Welding current leaves a positioner's turning spindle through a copper ring at its lower end. The ring is pressed on, up against the spindle's 120 mm shoulder; it is 150 mm outside, has a 105 mm bore and is 56 mm long, and its end stands 0.1 mm beyond the spindle's. As the copper warms, the press fit eases, so something has to hold the ring endwise. The spindle's end offers four M6 threads, 13 mm deep, on an 80 mm circle. Its 32 mm centre bore must stay open, because grit falls out through it. Contact shoes rub on the ring's outside, and nothing may reach out to them. The spindle turns at no more than 1.6 rpm. One is needed per machine, 30 a year.

A flat washer held by four screws is enough, because the ring stands 0.1 mm proud: the screws pull the plate onto the copper before it can touch the spindle, so the ring is truly clamped.

The plate is 140 mm across. It covers 17.5 mm of the ring's end all round and stays 5 mm inside the rubbing surface. Its 40 mm hole is wider than the spindle's bore, so grit finds no ledge.

At 6 mm it is stiff enough to spread four M6 screws, and a 16 mm screw still gets 10 mm of thread. The screw holes are 6.6 mm.

S235 does, as the current passes from spindle to copper directly. The disc is laser-cut and zinc plated, which needs no tooling for 30 a year.

The model, in CadQuery:

```python
"""Ring keeper."""

import cadquery as cq

CLEAR = {3: 3.4, 4: 4.5, 5: 5.5, 6: 6.6, 8: 9, 10: 11, 12: 13.5, 14: 15.5, 16: 17.5, 20: 22}
KEEPER = (40, 140, 6)
KEEPER_PCD = 80

result = (
    cq.Workplane("XY")
    .circle(KEEPER[1] / 2)
    .circle(KEEPER[0] / 2)
    .extrude(KEEPER[2])
    .cut(
        cq.Workplane("XY")
        .polarArray(KEEPER_PCD / 2, 45, 360, 4)
        .circle(CLEAR[6] / 2)
        .extrude(KEEPER[2])
    )
)
```
